Carries one air cylinder and two guide rods of a pack clamp's jaw. Two for each clamp, 400 a year. Depths count from the seat under the clamp's head, widths from the jaw's middle.

- Seat: 237 × 25 mm; two M8 screws come down through it at ±60 mm.
- Cylinder: axis 79 mm deep, 20 mm rod, four M10 threads on a 72 mm square.
- Guide rods: 20 mm, at ±90 mm and 79 mm deep, in bushes 26 mm outside and 20 mm long.
- Two flat straps tie this piece to its opposite number, one at each side edge, 117 mm deep, with M8 screws.
- The pack's top may come up to 129 mm deep.
- Force: 2.8 kN along the cylinder's axis. Dusty air.

All the interfaces lie in one flat piece, so it is sawn from 20 mm aluminium plate, as thick as the bushes are long. Only the edge that meets the seat is faced, and both bush bores are made in the same clamping, so the rods run parallel to the seat.

The plate is 230 mm wide and 127 mm deep, which takes in the straps' screws and ends 2 mm above the pack.

The cylinder pulls 79 mm below the seat, and two M8 screws in a 20 mm edge would hold that poorly alone. The straps, 117 mm down, take 2.8 × 79 / 117 = 1.9 kN. Between cylinder screws and straps the plate then bends with about 11 MPa.

A 24 mm hole clears the piston rod, and four of 11 mm take the cylinder's screws. The aluminium stays bare.

The part in OpenSCAD (millimetres):

```openscad
// Cylinder plate, seat edge up. The seat lies at z = -24, so a depth under the seat is -z - 24.

$fn = 96;

CLEAR_10 = 11;
LEAD_IN = 0.8;

HEAD_SEAT = 24;
CYLINDER_PLATE = [230, 20, 127];
GUIDE_BOLTS_X = 60;
ROD_X = 90;
ROD_Z = -103;
CYLINDER_BOLTS = 36;
STRAP_Z = -141;

over = 1;
eps = 0.01;

// Places holes on the near face; z points out of the metal.
module near(x = 0, z = 0) {
    translate([x, -CYLINDER_PLATE[1] / 2, z])
        rotate([90, 0, 0])
            children();
}

module drill(d, depth) {
    translate([0, 0, -depth])
        cylinder(d = d, h = depth + over);
}

// Bored, with a lead-in.
module seat(d, depth) {
    drill(d, depth);
    translate([0, 0, -LEAD_IN])
        cylinder(r1 = d / 2, r2 = d / 2 + LEAD_IN + eps, h = LEAD_IN + eps);
}

difference() {
    translate([-CYLINDER_PLATE[0] / 2, -CYLINDER_PLATE[1] / 2, -HEAD_SEAT - CYLINDER_PLATE[2]])
        cube(CYLINDER_PLATE);

    // Bush seats
    for (x = [-ROD_X, ROD_X])
        near(x, ROD_Z)
            seat(26, CYLINDER_PLATE[1] + over);

    // Plate taps
    for (x = [-GUIDE_BOLTS_X, GUIDE_BOLTS_X])
        translate([x, 0, -HEAD_SEAT])
            drill(8, 23);

    // Cylinder bore and its bolts
    near(0, ROD_Z) {
        drill(24, CYLINDER_PLATE[1] + over);
        for (x = [-CYLINDER_BOLTS, CYLINDER_BOLTS], y = [-CYLINDER_BOLTS, CYLINDER_BOLTS])
            translate([x, y, 0])
                drill(CLEAR_10, CYLINDER_PLATE[1] + over);
    }

    // Strap taps
    for (side = [-1, 1])
        translate([side * CYLINDER_PLATE[0] / 2, 0, STRAP_Z])
            rotate([0, side * 90, 0])
                drill(8, 20);
}
```
